Design the seal between a round 7 mm cable and the plastic cover of a motor's encoder, for IP65 in oily machine air. With the cable's middle on the cover's flat face as datum, the face has an opening about 10 mm wide, from 6.5 mm down the slope to 5.7 mm up it. In the floor of the hollow below, a 9 mm hole takes the cable; it begins 0.9 mm below the face on its lower side and 4.9 mm on its upper side. Above the face a clamp 3.2 mm thick has a hole of 9 mm and, on its underside, a recess 1.2 mm deep and 13 mm wide that ends 7.1 mm up the slope and is open at the clamp's lower edge, 7.8 mm down the slope. Yearly need: 20,000.

Water can come in along the cable or along the cover's face, so one piece must seal both. Nitrile rubber resists oil and is pressed in a mould that parts under the flange.

A sleeve with a 7 mm bore and a 1.25 mm wall grips the cable. The clamp's hole leaves only 1 mm round it, so over the 2 mm above the recess the wall is squeezed by a fifth, and this seals the cable. The cover's hole presses only on the sleeve's lower side, as its upper side begins beyond the sleeve's end, so it doesn't count as a seal. The sleeve reaches 3.2 mm up through the clamp and 3.5 mm down into the cover, where a 0.4 mm chamfer helps it in.

The flange is 1.5 mm thick in a recess of 1.2 mm, again a fifth of squeeze. It laps 1 mm over the face all round the opening, and seals there. It measures 12.4 × 14.3 mm and so stays 0.3 mm short of the recess at the sides and the upper end. Rubber hardly shrinks in volume, so it needs that room and the open lower edge to spread.

The part in build123d (millimetres):

```python
"""Encoder bush. Rubber, drawn free: the clamp presses its flange on the cover's face and squeezes its neck onto the cable. z = 0 lies on that face; y runs up the slope, with the cable's middle at y = 9.3."""

from build123d import *

LEAD_IN = 0.4
HOOD_R = 0.6
CLAMP_T = 3.2
LEAD_ON_SLOPE = 9.3  # from the origin up the slope to the cable's middle
ENCODER_LEAD = 7
BUSH_WIDTH, BUSH_FROM, BUSH_TO, BUSH_T, BUSH_WALL, BUSH_NOSE = 12.4, 1.8, 16.1, 1.5, 1.25, 3.5
ON_FLOOR = (Align.CENTER, Align.CENTER, Align.MIN)
HANGING = (Align.CENTER, Align.CENTER, Align.MAX)

with BuildPart() as bush:
    with BuildSketch():
        with Locations((0, BUSH_FROM)):
            RectangleRounded(BUSH_WIDTH, BUSH_TO - BUSH_FROM, 2 * HOOD_R, align=(Align.CENTER, Align.MIN))
    extrude(amount=BUSH_T)
    with Locations((0, LEAD_ON_SLOPE)):
        Cylinder(ENCODER_LEAD / 2 + BUSH_WALL, CLAMP_T, align=ON_FLOOR)
        Cylinder(ENCODER_LEAD / 2 + BUSH_WALL, BUSH_NOSE, align=HANGING)
        chamfer(bush.faces().sort_by(Axis.Z)[0].edges(), LEAD_IN)
        Hole(ENCODER_LEAD / 2)

result = bush.part
```
